In a robot's waist, cables pass up the middle of a greased hollow reducer. This part stands still, keeps the grease off the cables and gives a turning seal its track. Heights are in mm above the underside of the base's deck, where it is fixed.

- Deck: bore 50, four M5 threads on a 66 circle, and a face O-ring of 50 bore round the mouth.
- A reducer sleeve of 53 bore turns round it from 53 to 123.
- A 50 × 72 × 8 lip seal sits in the turret from 124 to 132, turning at up to 170°/s.
- A plastic liner, 42.08 outside, is pressed in; its collar rests on the upper end, at 141.
- It is pushed in from below, through the seal that is already fitted.
- The load is only the drag of seal and cables. We need 1,200 a year.

Three neighbours leave little choice of diameter: the deck bore and seal want 50 mm, and the liner wants 42. That gives a wall of 4 mm, plenty for seal drag, and 1.5 mm of air to the turning sleeve.

It is turned from hollow C45 bar, because the seal's track must be hardened and ground; a soft track would be worn into a groove by the lip. An 80 × 5 mm flange below takes four M5 screws and covers the O-ring, so the tube can be drawn out downward.

The tube enters the seal from below, against the lip. Its last 7 mm therefore taper to 46 mm, about 17° to the axis, and open the lip instead of folding it. The cone begins 2 mm above the seal, so the lip runs on the full diameter.

CAD program (FreeCAD, mm):

```python
"""Waist tube, upright. z = 0 is the flange's underside, 5 below the deck's; DECK_FROM and TUBE_TOP count from the underside of the base."""

import math
import FreeCAD as App
import Part
from FreeCAD import Vector

LEAD_IN = 0.5
PLAY = 0.04  # off the diameter of a pilot
CLEAR = {3: 3.4, 4: 4.5, 5: 5.5, 6: 6.6, 8: 9, 10: 11, 14: 15, 16: 18}
TUBE_SEAL = (50, 72, 8)
DECK_FROM = 75
TUBE_BORE, TUBE_FLANGE, TUBE_FLANGE_T, TUBE_PCD, TUBE_TOP, TUBE_TIP, TUBE_CONE = 42, 80, 5, 66, 216, 46, 7


def polar(radius, angle):
    return radius * math.cos(math.radians(angle)), radius * math.sin(math.radians(angle))


def turned(*profile):
    """A solid of revolution about z from corners (radius, z)."""
    points = [Vector(r, 0, z) for r, z in profile]
    face = Part.Face(Part.makePolygon(points + points[:1]))
    return face.revolve(Vector(0, 0, 0), Vector(0, 0, 1), 360)


def bolt_holes(pcd, count, screw, depth, start=0):
    holes = []
    for k in range(count):
        x, y = polar(pcd / 2, start + 360 * k / count)
        holes.append(Part.makeCylinder(CLEAR[screw] / 2, depth + 2, Vector(x, y, -1)))
    return holes


TUBE_FROM = DECK_FROM - TUBE_FLANGE_T
TUBE_L = TUBE_TOP - TUBE_FROM


def make_waist_tube():
    flange, pilot, tip, bore = TUBE_FLANGE / 2, (TUBE_SEAL[0] - PLAY) / 2, TUBE_TIP / 2, TUBE_BORE / 2
    tube = turned(
        # outside, upward
        (flange - LEAD_IN, 0),
        (flange, LEAD_IN),
        (flange, TUBE_FLANGE_T - LEAD_IN),
        (flange - LEAD_IN, TUBE_FLANGE_T),
        (pilot, TUBE_FLANGE_T),
        (pilot, TUBE_L - TUBE_CONE),
        (tip, TUBE_L - LEAD_IN),
        (tip - LEAD_IN, TUBE_L),
        # inside, downward
        (bore + LEAD_IN, TUBE_L),
        (bore, TUBE_L - LEAD_IN),
        (bore, LEAD_IN),
        (bore + LEAD_IN, 0),
    )
    return tube.cut(bolt_holes(TUBE_PCD, 4, 5, TUBE_FLANGE_T, 45))


result = make_waist_tube()
Part.show(result)
```
